- Gives a tilt sensor a firm seat on the cross beam that carries a screed's levelling head.
- Beam: square hollow steel section, 60 mm, wall 3 mm, outer corners rounded to 6 mm. It is closed at its ends, and no hole may be made in its top.
- Sensor: 150 g, foot 71 × 36 mm and 3 mm thick, long side along the beam. Two M5 × 10 screws, 56 mm apart.
- Position: sensor centre 90 mm from the beam's middle. The nearest bracket on the beam ends 23 mm from the middle.
- Sensor and beam must not shift against each other, since the reading trims the head's pitch.
- Vibration, slurry, hosing.
- 200 a year.

The sensor's screws can't go into the beam: its 3 mm wall is thin for a thread, and a hole would let water in. A block welded on top gives the thread its own depth.

The screws reach 10 − 3 = 7 mm below the sensor's foot. An 8 mm plate holds all of that and keeps the tips off the beam. It gives about nine turns of M5, enough for the screw's full strength. Turns alone don't keep a screw tight in a place that shakes, so both screws are set with threadlocker.

The plate measures 76 × 40 mm, a little more than the foot all round. Across the beam it leaves 4 mm of the 48 mm flat on either side for a fillet weld.

S235 matches the beam for welding. The plate is laser-cut with 4 mm corners, tapped, and coated together with the beam.

The model, in CadQuery:

```python
"""Sensor pad, drawn about its own centre: x runs along the beam, whose top is z = 0."""

import cadquery as cq

SIDES = (-1, 1)
LUG = 8
SENSOR_HOLES = 56

t = LUG
holes = [(s * SENSOR_HOLES / 2, 0) for s in SIDES]

result = (
    cq.Workplane("XY")
    .rect(SENSOR_HOLES + 20, 40)
    .extrude(t)
    .edges("|Z")
    .fillet(4)
    .cut(cq.Workplane("XY").pushPoints(holes).circle(5 / 2).extrude(t))
)
```
